- Inside a pod opener's door, a flat steel rod slides to and fro to turn two latch keys. Two of these parts, 180 apart, keep it on its line.
- Rod: 23 wide, 6 thick, stroke 42.4 at 12 mm/s. It runs just over the door's flat aluminium floor.
- The rod is pushed with up to 320 N by a screw 45 to one side of the keys' pins and 12 above the rod's middle.
- Room: 30 above the floor, and 12 along the rod to either side of the part's middle, where levers swing.
- No grease: wafers are near.
- The part must lift off the rod when it is unscrewed.
- 160 a year.

The offset push sets the load. Sideways it is 320 x 45/180 = 80 N on each guide, and upward 320 x 12/180 = 21 N. Downward the door's floor carries the rod.

A bridge over the rod therefore does the job: a block 43 x 12 x 11 with a way 23.1 wide and 6.1 high, open at the bottom. That leaves 0.05 at each flank. The flank is 12 x 6, so 80 N presses with 1.1 MPa, which acetal bears at this slow speed. It runs dry on steel.

I mill it from bar. Both flanks are cut from one zero, since their distance is the rod's play. A moulding tool would not pay for 160 plain blocks.

Two M3 screws stand in the feet, 5 outside the rod, and go down through the full 11 into the floor. The roof over the rod is 4.9 thick. With the screws out, the guide lifts straight off the rod.

CAD program (OpenSCAD, mm):

```openscad
// Latch guide. x runs along the rod from the part's middle, y across it from the line through both keys' axes, z up from the door's floor.

$fn = 96;

CLEARANCE_D = 3.4;  // for M3
RUNNING_PLAY = 0.05;
LATCH_ROD_Y = [-37, -14];
LATCH_ROD_T = 6;
LATCH_GUIDE_W = 12;
LATCH_GUIDE_GRIP = 11;  // the thickness that the screws clamp
LATCH_GUIDE_SCREWS_Y = grown(LATCH_ROD_Y, 5);
LATCH_ROD_Z = [RUNNING_PLAY, RUNNING_PLAY + LATCH_ROD_T];
eps = 0.01;

function about(half, middle = 0) = [middle - half, middle + half];
function grown(span, by) = [span[0] - by, span[1] + by];

module block(xs, ys, zs) {
    translate([xs[0], ys[0], zs[0]])
        cube([xs[1] - xs[0], ys[1] - ys[0], zs[1] - zs[0]]);
}

difference() {
    block(about(LATCH_GUIDE_W / 2), grown(LATCH_ROD_Y, 10), [0, LATCH_GUIDE_GRIP]);

    // Channel for the latch rod, open below and at both ends
    block(about(LATCH_GUIDE_W / 2 + eps),
          grown(LATCH_ROD_Y, RUNNING_PLAY),
          [-eps, LATCH_ROD_Z[1] + RUNNING_PLAY]);

    // Clearance holes through what the screws clamp
    for (y = LATCH_GUIDE_SCREWS_Y)
        translate([0, y, -eps])
            cylinder(d = CLEARANCE_D, h = LATCH_GUIDE_GRIP + 2 * eps);
}
```
